The bell is the turning outside of a fan motor. It carries the fan wheel, joins the rotor's iron to the shaft, and gives the induced current its path through the iron and round both ends. Heights run toward the inlet from the face that carries the wheel.

- Wheel: 2 mm plate, 132 mm bore, six M5 screws on 148 mm.
- Iron ring: 124 mm outside, 92.8 mm bore, from 4 to 60 mm, with 30 slanted slots.
- Shaft: steel, 15.02 mm, entering from 69 to 94 mm, on an 18.5 mm collar; knurled from 71 to 81 mm.
- Fixed windings: up to 84 mm high, 43.3 mm radius; they need cooling air.
- Fixed flange: 132 mm across, ends at −9 mm.
- Fan blades start at 93.5 mm radius.

It runs at 2,680 rpm with 1.4 N m, and must accept balance weights. Yearly need: 20,000.

Current path, shell and hub can be one piece if metal is cast through the iron, so the bell is die-cast in A380 round the iron ring. The alloy conducts worse than pure aluminium, but it is strong enough to carry the wheel.

The metal fills the 30 slots and joins them in a 7 mm ring at each end. A shell tapering from 131 to 127 mm covers the iron. A 161 mm flange, 7 mm thick, takes the M5 threads, and a 131.8 mm spigot centres the plate. The flange ends at −7 mm, 2 mm clear of the fixed one.

Over the windings the dome's inside is at 87 mm, about 3 mm clear. Twelve ribs join hub and shell; nine sectors between them are open, so the ribs stir air over the windings, and three are closed.

The hub is bored 15 mm, 0.02 mm tight on the shaft. This light fit centres it; a rise of 100 K takes away about 0.015 mm, as aluminium grows more than steel, so the shaft's knurl holds the hub when hot. It is bored together with the iron, since the air gap depends on both. Twelve 4.2 mm holes at 54 mm radius take balance screws.

CAD program (CadQuery, mm):

```python
"""Rotor bell."""

from math import cos, radians, sin, tan
import cadquery as cq

WHEEL_SCREWS = 6
WHEEL_PCD = 148
SPIGOT_D = 132
SPIGOT_PLAY = 0.2
TRIM_R = 54
TRIM_D = 4.2
CORE_Z, STACK, STATOR_D, AIR_GAP, ROTOR_D = 4, 56, 92, 0.4, 124
BORE_STOCK = 0.25  # bored out of the rotor core once the bell is cast round it
BARS, BAR_DEPTH, BAR_W, BAR_R, SKEW = 30, 3.5, 7.5, 49, 12
BELL_D, BELL_RIM_D, BELL_WALL, ROTOR_FLANGE_D, END_RING = 131, 127, 2.5, 161, 7
BELL_Z, DOME_Z, DISH_Z, HUB_Z = 70, 87, 92, 98  # heights
RIBS, RIB_ROOT, RIB_TIP, RIB_SHOULDER = 12, 5, 3, (54.5, 93)
WEBS, DOME_WALL, DOME_STEP_R = 3, 3, 31.5
HUB_D, DISH_D = 37.5, 31.5
BOSS_D, BOSS_Z = 29, 69
SHAFT_HEAD_D = 15
DRAFT = 2
ROTOR_BORE_R = STATOR_D / 2 + AIR_GAP
CORE_END_Z = CORE_Z + STACK
RING_Z = CORE_END_Z + END_RING
BORED_Z = RING_Z + 1
TAPER = tan(radians(DRAFT))


def polar(r, angle):
    return r * cos(radians(angle)), r * sin(radians(angle))


WHEEL_HOLES = [polar(WHEEL_PCD / 2, 360 / WHEEL_SCREWS * i) for i in range(WHEEL_SCREWS)]


def turned(*corners):
    """A solid of revolution from corners (r, z) or (r, z, fillet radius)."""
    section = cq.Sketch().polygon([c[:2] for c in (*corners, corners[0])])
    for r, z, radius in (c for c in corners if len(c) == 3):
        section.reset().vertices(cq.selectors.NearestToPointSelector((r, z, 0))).fillet(radius)
    section.reset()
    return cq.Workplane("XZ").placeSketch(section).revolve(360, (0, 0, 0), (0, 1, 0))


def around(part, count, start=0):
    """Copies of a part, evenly spaced about the Z axis."""
    return cq.Workplane("XY").polarArray(0, start, 360, count).eachpoint(part.val(), True)


def make_ring(bore, outside, height):
    return cq.Workplane("XY").circle(outside / 2).circle(bore / 2).extrude(height)


def make_rotor_core():
    slot = cq.Sketch().push([(BAR_R, 0)]).rect(BAR_DEPTH, BAR_W).reset().vertices().fillet(1.5).reset()
    bar = cq.Workplane("XY").placeSketch(slot).twistExtrude(STACK, SKEW)
    return make_ring(2 * ROTOR_BORE_R, ROTOR_D, STACK).cut(around(bar, BARS))


def bell_room():
    """The inside of the bell as cast."""
    mandrel, recess = ROTOR_BORE_R - BORE_STOCK, ROTOR_D / 2 - 1
    return turned((0, -END_RING), (recess + 1, -END_RING), (recess, CORE_Z - END_RING, 1.5),
                  (ROTOR_BORE_R + 0.8, CORE_Z - END_RING), (ROTOR_BORE_R + 0.4, CORE_Z), (mandrel, CORE_Z),
                  (mandrel, CORE_END_Z), (mandrel - 0.15, RING_Z), (mandrel - 1.2, DOME_Z, 7), (BOSS_D / 2 + 1, DOME_Z, 2),
                  (BOSS_D / 2, BOSS_Z), (0, BOSS_Z))


rim, spigot, flange, hub = BELL_RIM_D / 2, SPIGOT_D / 2 - SPIGOT_PLAY / 2, ROTOR_FLANGE_D / 2, HUB_D / 2
dome, roof, half_pitch = ROTOR_BORE_R + DOME_WALL, DOME_Z + DOME_WALL, 180 / RIBS

rib = (
    cq.Workplane("XY", origin=(0, 0, RING_Z))
    .polyline([(hub - 2, -RIB_ROOT / 2), (dome, -RIB_ROOT / 2), (rim, -RIB_TIP / 2),
               (rim, RIB_TIP / 2), (dome, RIB_ROOT / 2), (hub - 2, RIB_ROOT / 2)])
    .close()
    .extrude(HUB_Z - RING_Z, taper=1.3)
)
ribs = turned(
    (0, RING_Z), (rim - 1.5, RING_Z), (*RIB_SHOULDER, 12), (hub - 2, HUB_Z - 1), (0, HUB_Z - 1)
).intersect(around(rib, RIBS, half_pitch))

# the closed sectors between the vents
web = (
    cq.Workplane("XY")
    .polyline([polar(hub - 2, -half_pitch), polar(rim, -half_pitch), polar(rim, half_pitch), polar(hub - 2, half_pitch)])
    .close()
    .extrude(HUB_Z)
)
webs = turned(
    (0, RING_Z), (dome - 0.4, RING_Z), (dome - 1.6, roof, 11), (DOME_STEP_R + 1, roof, 1),
    (DOME_STEP_R - 1, roof + 2, 1), (0, roof + 2)
).intersect(around(web, WEBS))

bell = turned((0, -END_RING), (flange - 1, -END_RING), (flange, 1 - END_RING), (flange, 0), (spigot, 0), (spigot, 2.5),
              (BELL_D / 2, 3.5), (rim, BELL_Z, 1), (rim - BELL_WALL, BELL_Z, 1), (rim - BELL_WALL - 0.3, RING_Z, 1), (0, RING_Z))
bell = bell.union(ribs).union(webs)
bell = bell.union(turned((0, RING_Z), (hub + 2, RING_Z), (hub, HUB_Z, 0.8), (DISH_D / 2, HUB_Z, 1.5),
                         (DISH_D / 2 - 5, DISH_Z, 4), (0, DISH_Z)))
bell = bell.cut(bell_room())
bell = bell.cut(cq.Workplane("XY").circle(ROTOR_BORE_R).extrude(BORED_Z))
bell = bell.cut(make_rotor_core().translate((0, 0, CORE_Z)))  # leaves the bars between the two end rings

trim_hole = cq.Solid.makeCone(TRIM_D / 2, TRIM_D / 2 + END_RING * TAPER, END_RING)
bell = bell.cut(
    cq.Workplane("XY", origin=(0, 0, CORE_END_Z)).polarArray(TRIM_R, 0, 360, RIBS).eachpoint(trim_hole, True)
)

# shaft hole, countersunk at both ends
shaft = SHAFT_HEAD_D / 2
bell = bell.cut(turned((0, BOSS_Z), (shaft + 0.5, BOSS_Z), (shaft, BOSS_Z + 0.5),
                       (shaft, DISH_Z - 0.5), (shaft + 0.5, DISH_Z), (0, DISH_Z)))
bell = bell.cut(cq.Workplane("XY").pushPoints(WHEEL_HOLES).circle(5 / 2).extrude(-END_RING))  # M5

result = bell
```
